A breaker's terminal must clamp a wire and a comb-busbar pin to one copper tongue with a single screw. You are designing the frame that closes the force round them.

Datum: the tongue's rear face. The tongue is 9.6 mm wide and 1.2 mm thick. Behind it goes a comb pin, up to 5 mm wide and 1.5 mm thick. In front comes a wire up to 7 mm thick, then a steel pad 10 × 8.2 × 1.5 mm, pushed by an M5 × 0.8 screw. Wire and pin both enter from the end of the case.

At 2 N m the screw presses with about 2,000 N. The frame must slide forward to grip the pin, and must not turn with the screw. Its pocket is 15.2 mm wide and 8.9 mm high, begins 3.8 mm behind the datum and is open ahead for 25 mm. Indoors; 1.6 million a year.

The frame is a closed ring under tension, so I fold it from 2 mm steel strip, 8.6 mm wide, and tap it for the screw. That is far cheaper at this volume than cutting it from solid.

It is 14.6 mm wide outside, which stops it turning in the pocket, and 10.6 mm inside, so the pad fits and cannot turn either. There is 1.8 mm behind the tongue for the pin and, with the pad in place, nearly 8 mm in front for the wire.

A single 2 mm wall would hold two and a half turns of thread. The ends therefore overlap at the front, and the thread runs through both layers: five turns.

The pull alone puts only 2,000 / 34.4 = 58 MPa in the side walls. The tapped front is the weakest place. As a simple beam it would reach about 1,300 MPa, and the rear wall on a comb pin about 900 MPa; the stiff corners lower both, but pass about 1,400 N mm on to each side wall, whose section modulus is 5.7 mm³. That adds about 250 MPa there, some 300 MPa in all. It is case hardened, and a torque test has to prove it. Zinc plating follows, and within four hours baking at about 200 °C: the plating bath leaves hydrogen in the hardened steel, which could crack it later under the screw's lasting pull.

CAD program (CadQuery, mm):

```python
"""Cage. Folded ring; the thread runs through both layers of its lapped front, five turns in all.

The origin is in the middle of the rear wall, 2.8 mm behind the tongue's rear face. Forward is -Y; wire and pin enter along Z.
"""

import cadquery as cq

SCREW_D = 5
CAGE_U, CAGE_W, CAGE_H, CAGE_T, CAGE_R, CAGE_LAP = (10.2, 28.7), 14.6, 8.6, 2, 1, 0.04
CAGE_SIDE, CAGE_L = (CAGE_W - CAGE_T) / 2, CAGE_U[1] - CAGE_U[0] - CAGE_T
CAGE_PLANE = cq.Plane(origin=(0, 0, 0), xDir=(0, -1, 0), normal=(0, 0, 1))

half = CAGE_T / 2
outer_r = CAGE_R + CAGE_T
bend = CAGE_SIDE - half - CAGE_R  # where the bends start, either side of the middle
lap = CAGE_L - CAGE_T - CAGE_LAP  # centre line of the inner front layer

cage = (
    cq.Workplane(CAGE_PLANE)
    # outer face of the strip, from its inner end to its outer end
    .moveTo(lap + half, bend)
    .lineTo(lap + half, -bend)
    .tangentArcPoint((-outer_r, -outer_r))
    .lineTo(half + CAGE_R, -CAGE_SIDE - half)
    .tangentArcPoint((-outer_r, outer_r))
    .lineTo(-half, bend)
    .tangentArcPoint((outer_r, outer_r))
    .lineTo(CAGE_L - half - CAGE_R, CAGE_SIDE + half)
    .tangentArcPoint((outer_r, -outer_r))
    .lineTo(CAGE_L + half, -CAGE_SIDE)
    # and back along its inner face
    .lineTo(CAGE_L - half, -CAGE_SIDE)
    .lineTo(CAGE_L - half, bend)
    .tangentArcPoint((-CAGE_R, CAGE_R))
    .lineTo(half + CAGE_R, CAGE_SIDE - half)
    .tangentArcPoint((-CAGE_R, -CAGE_R))
    .lineTo(half, -bend)
    .tangentArcPoint((CAGE_R, -CAGE_R))
    .lineTo(lap - half - CAGE_R, -CAGE_SIDE + half)
    .tangentArcPoint((CAGE_R, CAGE_R))
    .lineTo(lap - half, bend)
    .close()
    .extrude(CAGE_H / 2, both=True)
)

screw_hole = cq.Workplane("XZ").workplane(offset=CAGE_L / 2).circle(SCREW_D / 2).extrude(CAGE_L)

result = cage.cut(screw_hole)
```
